A gas-plant vehicle has a welded aluminium hull that must hold 15 bar inside, and this part closes its lower left flank; 60 are needed a year. Measured from the middle of the wheelbase and up from the hull's underside, it meets the front wall at 331 mm ahead, the rear wall at 348 mm behind, and a ledge bar at a height of 173 mm. A 25.4 mm floor meets its inner face, flush underneath, and two wheel-mounting blocks, each 141.9 mm wide and 147.95 mm high from the underside, are welded into it 260 mm ahead and behind. The hull can't be heat-treated after welding, so count on about 110 MPa.

Pressure across the height decides the thickness. Between the floor's top and the ledge, 147.6 mm are unsupported. As a strip clamped at both edges, 19.05 mm plate sees 1.5 × 147.6² / (2 × 19.05²) = 45 MPa. Plate of 12.7 mm would see 101 MPa, too close to 110 MPa for a wall that also carries the wheels.

So it is 6061 plate, 678.9 × 173 mm, laser-cut. Two notches open to the lower edge, the front one also to the front end, take the mounting blocks and leave a 25 mm strip above them, which keeps the wall in one piece along the ledge seam.

The top edge is bevelled at 45° from the inner face, leaving a 3 mm root, so that the weld fills nearly the whole thickness. The lower outer edge is broken by 0.5 mm for the hands.

The model, in CadQuery:

```python
"""Left lower side."""

import cadquery as cq

WHEELBASE = 520
TYRE_D = 320
AXLE_Z = TYRE_D / 2
SIDES = (-1, 1)
EDGE = 0.5
WALL = 19.05
END_WALL = 19.05
ROOT_FACE = 3  # what a weld bevel leaves of a plate's edge
FRONT, REAR = -350, 367
BOTTOM = 83
KNEE_Z = 256
FRONT_IN = FRONT + END_WALL
REAR_IN = REAR - END_WALL
PAD_BOSS = -WHEELBASE / 2 - FRONT_IN  # half width of the part that lies in the side plate
PAD_BOSS_H = AXLE_Z - BOTTOM + PAD_BOSS


def lower_side():
    """The right-hand plate: x runs rearward from the middle of the wheelbase, y is the height above the hull's underside, z = 0 is the outer face.
    It is mirrored below into the left one, on which x runs forward."""
    side = (
        cq.Workplane("XY")
        .box(REAR_IN - FRONT_IN, KNEE_Z - BOTTOM, WALL, centered=False)
        .translate((FRONT_IN, 0, 0))
    )
    side = side.edges(">Y and >Z").chamfer(WALL - ROOT_FACE)  # weld bevel
    side = side.edges("<Y and <Z").chamfer(EDGE)
    notches = (  # notches for the axle pads
        cq.Workplane("XY")
        .pushPoints([(s * WHEELBASE / 2, 0) for s in SIDES])
        .rect(2 * PAD_BOSS, 2 * PAD_BOSS_H)
        .extrude(WALL)
    )
    return side.cut(notches)


plate = lower_side()

result = plate.mirror("YZ")
```
